This is the vertical arm of a gantry loader; 60 a year. Heights count from its lower end, where an 80 mm square tool plate is welded.

On its back it carries a steel seat, 54 mm wide, up to height 1,468, for guide and rack. Screws and pins come through the seat (places across count from its middle, plus to the right as seen from the front):
- M5 at ±20 and M6 at 0 across, 11 rows at 132 pitch about 733
- 6 mm pins at 0, four at 456 pitch about 733
- M4 at +21, heights 270, 310, 1,327, 1,367
- M8 at ±18.5, height 18.5; at -9, heights 1,444 and 1,459
- 8 mm lock pin at +20, heights 485 and 1,165

Two 6 mm lines enter from the left at 1,293, beside a chain holder on the front, and leave at a 22 mm flange socket on the right at 38. The holder has two M6 screws at -10 across, 11 above and below 1,293; the socket has two M4, 15.5 above and below 38.

Worst case: 78 m/s² sideways, 20 kg centred 100 mm below the tool face, which is 1,075 mm below the last roller. Reckon 24 kg per metre with guide.

The arm must be stiff, light and hollow for the lines, so it is square tube, 80 × 80 × 4 mm, 1,468 mm long. S235 takes the welds to seat and tool plate.

In the overrun the payload brings 1,560 N at 1,175 mm, and the 26 kg of arm below the roller 2,000 N at about 540 mm. Together they make 2.9 kN m. The tube alone has a section modulus of 27,800 mm³, so the stress is about 105 MPa.

The line entry is a 32 mm hole in the left wall, high up and well above that bending peak. Beside it, two M6 threads in the front wall take the chain holder. The socket has its 22 mm hole and two M4 threads, 31 mm apart.

The back wall has clearance holes wherever screws, pins, drills or taps come through the seat, so the threads are in the seat only.

The tube is sawn and drilled in a jig. It is stress-relieved once welded, and painted.

The part in CadQuery (millimetres):

```python
"""Ram: the vertical arm, with its lower end at z = 0.
RAM_BOTTOM, RAM_TOP, TUBE_BOTTOM, ENTRY_Z, SOCKET_Z, SLIDE_Z and Z_STOPS count from the floor; the tube's lower end is at 1582 there."""

import cadquery as cq

UP = (0, 0, 1)
RIGHT = (1, 0, 0)
LEFT = (-1, 0, 0)
FRONT = (0, -1, 0)
BACK = (0, 1, 0)


def grid(xs, ys):
    return [(x, y) for x in xs for y in ys]


def both(size, about=0):
    return (about - size, about + size)


def row(count, pitch):
    return [(k - (count - 1) / 2) * pitch for k in range(count)]


CLEAR = {4: 4.5, 5: 5.5, 6: 6.6, 8: 9, 12: 13.5, 16: 17.5}
RAIL_DOWEL = 6
FLAG_SCREWS = grid(both(20), [0])
RAM, RAM_R = 80, 8
RAM_BOTTOM, RAM_TOP = 1570, 3050
RAM_WALL = 4
TOOL_T = 12
TUBE_BOTTOM = RAM_BOTTOM + TOOL_T
ENTRY_Z = 2875
SOCKET_Z = 1620
SOCKET_HOLE = 22
SOCKET_SCREWS = grid([0], both(15.5))
SLIDE_Z = 2315
RACK_SCREWS = grid(row(11, 132), [0])
RACK_DOWELS = grid(row(4, 456), [0])
SLIDE_SCREWS = [(x, y) for x, _ in RACK_SCREWS for y in both(20)]
Z_FLAGS, Z_TRACK = (-443, 614), 21
SLIDE_FLAG_SCREWS = [(x + middle, Z_TRACK) for middle in Z_FLAGS for x, _ in FLAG_SCREWS]
LOCKS = grid((-248, 432), [20])
LOCK_D = 8
Z_STOPS = {1: 1608, -1: 3018}  # the striking faces of the two end stops, which are screwed to the seat: 1 looks up, -1 down
Z_STOP_SCREWS = grid(both(18.5), [7.5])  # close behind that face, far from the edge on which the stop would tip
Z_CATCH_X = -9
Z_CATCH_SCREWS = grid([0], (8, 23))
Z_SEAT_STOPS = [(Z_STOPS[side] - side * back - SLIDE_Z, middle + x) for side, middle, screws in ((1, 0, Z_STOP_SCREWS), (-1, Z_CATCH_X, Z_CATCH_SCREWS)) for x, back in screws]
Z_SEAT_TAPS = {4: SLIDE_FLAG_SCREWS, 5: SLIDE_SCREWS, 6: RACK_SCREWS, 8: Z_SEAT_STOPS}
GROMMET_HOLE = 32
TAB_SCREWS = grid([-10], both(11))


def drills(plane, points, d):
    return cq.Workplane(plane).pushPoints(points).circle(d / 2).extrude(-RAM_WALL)


def rounded_bar(size, radius, length):
    return cq.Workplane("XY").rect(size, size).extrude(length).edges("|Z").fillet(radius)


RAM_ENTRY = cq.Plane((-RAM / 2, 0, ENTRY_Z - TUBE_BOTTOM), BACK, LEFT)
RAM_HANGER = cq.Plane((0, -RAM / 2, ENTRY_Z - TUBE_BOTTOM), RIGHT, FRONT)
RAM_SOCKET = cq.Plane((RAM / 2, 0, SOCKET_Z - TUBE_BOTTOM), BACK, RIGHT)
RAM_SEAT = cq.Plane((0, RAM / 2, SLIDE_Z - TUBE_BOTTOM), UP, BACK)

part = (
    rounded_bar(RAM, RAM_R, RAM_TOP - TUBE_BOTTOM)
    .cut(rounded_bar(RAM - 2 * RAM_WALL, RAM_R - RAM_WALL, RAM_TOP - TUBE_BOTTOM))
    .cut(drills(RAM_ENTRY, [(0, 0)], GROMMET_HOLE))
    .cut(drills(RAM_HANGER, TAB_SCREWS, 6))
    .cut(drills(RAM_SOCKET, [(0, 0)], SOCKET_HOLE))
    .cut(drills(RAM_SOCKET, SOCKET_SCREWS, 4))
    .cut(drills(RAM_SEAT, LOCKS, CLEAR[LOCK_D]))
)
# room for the drills, taps and screw tips that pass through the slide seat
for d, points in (*Z_SEAT_TAPS.items(), (RAIL_DOWEL, RACK_DOWELS)):
    part = part.cut(drills(RAM_SEAT, points, CLEAR[d]))

result = part
```
